- Turns the pull of a central rod into the sideways motion of one gripper jaw, at a ratio of 1:1.
- Datum: the pivot, a fixed 3 mm pin across a housing slot 8.5 mm high. The slot's rear wall is 5.2 mm behind the pivot.
- Rod: a 2.5 mm cross pin, 10.3 mm to the side of the pivot, moves 1.7 mm forward and back. It sits in a slot 3.4 mm high in the rod. The lever of the opposite jaw works on the same pin, in the same slot.
- Jaw: a socket 3.66 mm wide, 4.7 mm high and 3 mm deep, moving sideways. Its mouth is 9.3 mm ahead of the pivot and its floor 12.3 mm. The way to it is a window 8.6 mm wide and 4 mm high.
- Load: 16 N in normal use, 70 N at rest, at either end.
- Sliding contacts, greased; a grip every ten seconds through a shift.
- Quantity: 3,000 a year.

Equal arms of 10.3 mm give the 1:1 ratio. Pin, fork and tip slide on each other under load, so the surface must be hard while the thin arms stay tough. That points to 16MnCr5, milled soft, case-hardened, then ground in the bore and the fork.

Both levers share one pin in a 3.4 mm slot. The lever is 3.2 mm thick, and its fork is cut back to 1.55 mm, so two of them lap with 0.1 mm between. The fork is 2.53 mm wide and open at the end, and the pin is free to move 0.14 mm outward along it as the lever swings.

The tip is a 3.6 mm round that rolls and slides in the jaw's socket. Its arm widens toward the pivot; at 70 N it sees 70 × 7.3 / (3.2 × 4.0² / 6) ≈ 60 MPa. A hub 8.3 mm long fills the housing slot but for 0.2 mm and keeps the lever square on its pin.

The model, in build123d:

```python
"""Lever. Bell crank. Its fork is half as thick, so that two levers lap on one pin."""

from build123d import *

LEAD_IN = 0.3
HEAD = (Align.CENTER, Align.CENTER, Align.MAX)
ARM = 10.3
LEVER_T, LEVER_R, LEVER_BORE, HUB_D, HUB_L = 3.2, 3, 3.03, 4.8, 8.3
TIP_D, NECK_W, SHANK_W, LEVER_FILLET = 3.6, 2.2, 4.8, 1.1
FORK_W, FORK_PAST, FORK_BACK, FORK_LAP, FORK_GAP = 2.53, 1.6, 0.3, 2.9, 0.1


def chamfered_mouths(points, way, d, mouth):
    """A 45 degree lead-in on holes of diameter d that open toward way."""
    with Locations(*[Plane(origin=point, z_dir=way) for point in points]):
        Cone(d / 2, mouth / 2, (mouth - d) / 2, align=HEAD, mode=Mode.SUBTRACT)


def lever_outline():
    """The fork points along X, the round tip along -Y."""
    with BuildSketch() as outline:
        Circle(LEVER_R)
        Rectangle(ARM + FORK_PAST, 2 * LEVER_R, align=(Align.MIN, Align.CENTER))
        Polygon((-SHANK_W / 2, 0), (-NECK_W / 2, -ARM), (NECK_W / 2, -ARM), (SHANK_W / 2, 0))
        with Locations((0, -ARM)):
            Circle(TIP_D / 2)
        fillet([v for v in outline.vertices() if v.X < LEVER_R and -ARM < v.Y < -1], LEVER_FILLET)
        fillet(outline.vertices().group_by(Axis.X)[-1], 0.8)
    return outline.sketch


with BuildPart() as lever:
    extrude(lever_outline(), amount=LEVER_T / 2, both=True)
    Cylinder(HUB_D / 2, HUB_L)
    with Locations((ARM - FORK_LAP, 0, FORK_GAP / 2)):
        Box(ARM, 3 * LEVER_R, LEVER_T, align=(Align.MIN, Align.CENTER, Align.MAX), mode=Mode.SUBTRACT)
    with BuildSketch():
        with Locations((ARM - FORK_BACK + LEVER_R, 0)):
            SlotCenterToCenter(2 * LEVER_R, FORK_W)
    extrude(amount=LEVER_T, mode=Mode.SUBTRACT)
    Hole(LEVER_BORE / 2)
    for way in (1, -1):
        chamfered_mouths([(0, 0, way * HUB_L / 2)], (0, 0, way), LEVER_BORE, LEVER_BORE + 2 * LEAD_IN)

result = lever.part
```
